This is the fixed core of an outrunner motor for a multirotor. It holds the stator and both bearings, and stands on a flat plate. Heights count from that plate.

- Plate: four M3 clearance holes on a 19 mm circle.
- Stator: bore 14 mm, from 6.7 to 15.7 mm high, to be bonded. Its windings hang down to 4.7 mm, between radii 8.6 and 12.6 mm, and must shed heat.
- Two ball bearings, 4 x 11 x 4 mm, at 1.5 to 5.5 and 11.7 to 15.7 mm. The shaft is drawn against both from outside, so they must not move toward each other.
- The rotating bell is 34.6 mm across and ends 6.2 mm above the plate. Three 2.3 mm leads leave under it.

Thrust reaches 20 N either way and torque 0.28 N m. The air is dry but dusty. Yearly need: 1,600.

Two bearings and a stator must share one axis, so this is a turned part. I take 7075, which also carries heat from the windings to the foot. The arms are milled and tapped afterwards, and the part is anodised with its bearing seats masked: a film of 0.01 mm would double their interference.

The bearings press in from both ends, with 0.01 mm of interference, against an inner shoulder of 9.6 mm bore. That shoulder keeps them apart when the shaft is drawn up. The spigot is 13.96 mm across, so the bonded stator has 0.04 mm for adhesive, and its wall over the upper bearing is 1.5 mm. A 15.4 mm collar sets the stator's height.

The foot is 28 mm across and 4 mm thick, 0.7 below the windings. Four scallops leave arms 7 mm wide, with 2 mm of metal on each side of the M3 threads. The gaps between the arms let in air and let out the leads.

CAD program (CadQuery, mm):

```python
"""Motor base."""

import cadquery as cq

MOTOR_PCD = 19
BASE_D, BASE_T, ARM_W = 28, 4, 7
STATOR_T = 9
STATOR_BORE = 14
STATOR_Z = 6.7
STATOR_TOP = STATOR_Z + STATOR_T
COLLAR_D = 15.4
BEARING = (4, 11, 4)                         # 694ZZ
BEARING_Z = (1.5, STATOR_TOP - BEARING[2])
BEARING_SHOULDER = 9.6
BEARING_PRESS = 0.01
GLUE = 0.04                                  # play of a bonded round seat
LEAD_IN = 0.3


def turned(points):
    """A solid of revolution about z from (radius, height) points."""
    return cq.Workplane("XZ").polyline(points).close().revolve(360, (0, 0, 0), (0, 1, 0))


def base_scallops():
    """The four gaps between the base's arms, for air and leads."""
    return (
        cq.Workplane("XY")
        .rarray(BASE_D + ARM_W, BASE_D + ARM_W, 2, 2)
        .rect(BASE_D, BASE_D)
        .extrude(BASE_T)
        .edges("|Z")
        .fillet(BASE_D / 4)
    )


seat, shoulder, spigot = (BEARING[1] - BEARING_PRESS) / 2, BEARING_SHOULDER / 2, (STATOR_BORE - GLUE) / 2
lower = BEARING_Z[0] + BEARING[2]
part = turned([(seat + LEAD_IN, 0), (BASE_D / 2, 0), (BASE_D / 2, BASE_T - 2), (BASE_D / 2 - 3, BASE_T), (COLLAR_D / 2, BASE_T), (COLLAR_D / 2, STATOR_Z),
               (spigot, STATOR_Z), (spigot, STATOR_TOP - LEAD_IN), (spigot - LEAD_IN, STATOR_TOP), (seat + LEAD_IN, STATOR_TOP), (seat, STATOR_TOP - LEAD_IN),
               (seat, BEARING_Z[1]), (shoulder, BEARING_Z[1]), (shoulder, lower), (seat, lower), (seat, LEAD_IN)])
part = part.cut(base_scallops())
holes = cq.Workplane("XY").polarArray(MOTOR_PCD / 2, 0, 360, 4).circle(1.5).extrude(BASE_T)

result = part.cut(holes)
```
